Design the lower tension member of an overhead-line insulator: 70 kN runs from mortar at its top to a ball coupling at its bottom. Heights are from the underside of the ball. The ball end follows IEC 60120 size 16 after any coating: shank 15.8 to 17.0 mm, ball 31.8 to 33.3 mm across and 11.9 to 13.4 mm high, bearing upward in a spherical seat of 23 mm radius. The upper end stands in a glass cavity whose thread crests leave a 28.5 mm opening and whose roof is at 98.8 mm; mortar fills it from 43.3 mm up, and a 3 mm soft pad, squeezed by 0.6 mm, goes between the end and the roof. The exposed length sees rain and frost for decades. Yearly need is 500,000.

The shank decides the steel. At 16.3 mm it has 209 mm², so 70 kN gives 335 MPa, which quenched and tempered 42CrMo4 carries with a good reserve. Forging suits a thin shank between two thick ends; turning from 33 mm bar would waste about two thirds of the metal. The pin lies in the die's parting, and its upper end has 3.5° of draft to each side.

The ball is 32.3 mm across and 12.8 mm high, which leaves room for zinc inside the limits. Its top has the seat's 23 mm radius and its underside a 50 mm radius.

The buried end is a cone that wedges in the mortar. Rounded, it is 24.4 mm across: 1.5 shanks, yet about 2 mm clear of the thread crests on each side. A 10 mm radius leads the shank into it. The length of 96.4 mm leaves 2.4 mm for the squeezed pad.

The model, in CadQuery:

```python
"""Ball pin."""

from math import asin, atan2, cos, sin, sqrt, tan
import cadquery as cq

SPACING = 127  # from ball to ball in a string
PAD_T = 3
PAD_SQUEEZE = 0.6
CAVITY_Z = 43.5
FLOOR_Z = 62.5
ROOM_H = 22
SEAT_R = 23
SHANK_D, BALL_D, BALL_FOOT_R, BALL_EDGE_R = 16.3, 32.3, 50, 3
CONE_D, CONE_H, END_DRAFT = 26.5, 18, 3.5  # with its edge rounded the head is 1.5 shanks across
EDGE_X = BALL_D / 2 - BALL_EDGE_R
EDGE_Z = BALL_FOOT_R - sqrt((BALL_FOOT_R - BALL_EDGE_R) ** 2 - EDGE_X**2)
BALL_H = EDGE_Z + SEAT_R - sqrt((SEAT_R - BALL_EDGE_R) ** 2 - EDGE_X**2)
SKIRT_Z = BALL_H + SPACING - ROOM_H - FLOOR_Z
PAD_Z = CAVITY_Z - PAD_T
PIN_L = SKIRT_Z + PAD_Z + PAD_SQUEEZE


def make_pin():
    """Ball, shank, and the cone that wedges in the cement."""
    # foot of the ball, up to its rounded edge
    foot_angle = asin(EDGE_X / (BALL_FOOT_R - BALL_EDGE_R))
    foot_mid, foot_end = [
        (BALL_FOOT_R * sin(a), BALL_FOOT_R * (1 - cos(a))) for a in (foot_angle / 2, foot_angle)
    ]

    # seat of the ball, between its rounded edge and the fillet at the shank
    seat_z = BALL_H - SEAT_R
    seat_scale = SEAT_R / (SEAT_R - BALL_EDGE_R)
    seat_start = (EDGE_X * seat_scale, seat_z + (EDGE_Z - seat_z) * seat_scale)
    neck_x = SHANK_D / 2 + BALL_EDGE_R
    neck_h = sqrt((SEAT_R + BALL_EDGE_R) ** 2 - neck_x**2)
    neck_scale = SEAT_R / (SEAT_R + BALL_EDGE_R)
    seat_end = (neck_x * neck_scale, seat_z + neck_h * neck_scale)

    # bend from the shank to the cone
    bend = atan2((CONE_D - SHANK_D) / 2, CONE_H + 1)
    bend_l = 10 * tan(bend / 2)
    cone_z = PIN_L - CONE_H

    pin = (
        cq.Workplane("XZ")
        .moveTo(0, 0)
        .threePointArc(foot_mid, foot_end)
        .threePointArc((BALL_D / 2, EDGE_Z), seat_start)
        .tangentArcPoint(seat_end, relative=False)
        .tangentArcPoint((SHANK_D / 2, seat_z + neck_h), relative=False)
        .lineTo(SHANK_D / 2, cone_z - bend_l)
        .tangentArcPoint(
            (SHANK_D / 2 + bend_l * sin(bend), cone_z + bend_l * cos(bend)), relative=False
        )
        .lineTo(CONE_D / 2, PIN_L + 1)
        .lineTo(0, PIN_L + 1)
        .close()
        .revolve(360, (0, 0, 0), (0, 1, 0))
    )
    for side in (1, -1):  # the end is drafted from the forging's parting line
        waste = (
            cq.Workplane("XY")
            .box(2 * CONE_D, 2 * CONE_D, 10, centered=(True, True, False))
            .rotate((0, 0, 0), (1, 0, 0), side * END_DRAFT)
            .translate((0, 0, PIN_L))
        )
        pin = pin.cut(waste)
    return pin.edges("%ELLIPSE").fillet(2.5)


result = make_pin()
```
